- Job: spaces a locknut from a taper roller bearing on a slowly turning spindle, and gives the lip seal a surface to run on.
- Datum: the bearing's inner ring face; lengths run away from the bearing.
- Spindle: 60 mm. Its thread ends under the ring, in a relief groove. The ring must slide on over the thread.
- Lip seal: for a 70 mm shaft, fixed in the housing from 2 to 10 mm.
- Housing: ends at 10 mm, flush with the seal. The nut and its tab washer are wider than the ring and must turn clear of both.
- Load: the nut's full clamping force passes through the ring.
- Speed: up to 1.7 rpm, greased.
- 60 a year.

A lip seal cannot run on a thread's end and relief groove, so the ring covers them. The outside is 70 mm for the seal, and the bore is 60.1 mm, which slides over the thread with 0.1 mm to spare.

The length is 11 mm. The housing ends at 10 mm, so the tab washer and nut turn 1 mm clear of it, and the lip has ring under it over its whole width.

I turn the ring from 42CrMo4 hollow bar and part it off. The alloy resists wear from the lip better than mild steel, and carries the nut's clamping force on a wall of nearly 5 mm. Chamfers of 0.5 mm on all four edges take off the burrs, but they are too small to lead the seal's lip on: they bring the ring's end down to 69 mm, and a lip for a 70 mm shaft wants a taper from about 66 mm. The seal must therefore go on over a thin, greased fitting sleeve with a tapered nose, which covers the ring's edge and is then drawn off, or the edge may cut the lip. The lip keeps the bearing's grease on its own side, so the ring's end toward the nut gets a smear of grease at assembly. Under grease, blackening is enough protection.

The part in build123d (millimetres):

```python
"""Seal ring."""

from build123d import *

BEARING_BORE = 60
SEAL_BORE = 70
SEAL_RING = 11


def outline(*corners):
    """A polygon; a third number rounds that corner."""
    with BuildSketch() as sketch:
        Polygon(*[corner[:2] for corner in corners], align=None)
        for x, y, radius in (corner for corner in corners if len(corner) == 3):
            fillet(sketch.vertices().sort_by_distance((x, y, 0))[0], radius)
    return sketch.sketch


def turned(profile, mode=Mode.ADD):
    """Revolves a profile of (radius, z) about z."""
    revolve(Plane.XZ * outline(*profile), Axis.Z, mode=mode)


def ring_profile(bore, outside, start, end, edge=0.5):
    a, b = bore / 2, outside / 2
    return [(a, start + edge), (a + edge, start), (b - edge, start), (b, start + edge), (b, end - edge), (b - edge, end), (a + edge, end), (a, end - edge)]


SEAL_RING_PROFILE = ring_profile(BEARING_BORE + 0.1, SEAL_BORE, 0, SEAL_RING)

with BuildPart() as part:
    turned(SEAL_RING_PROFILE)

result = part.part
```
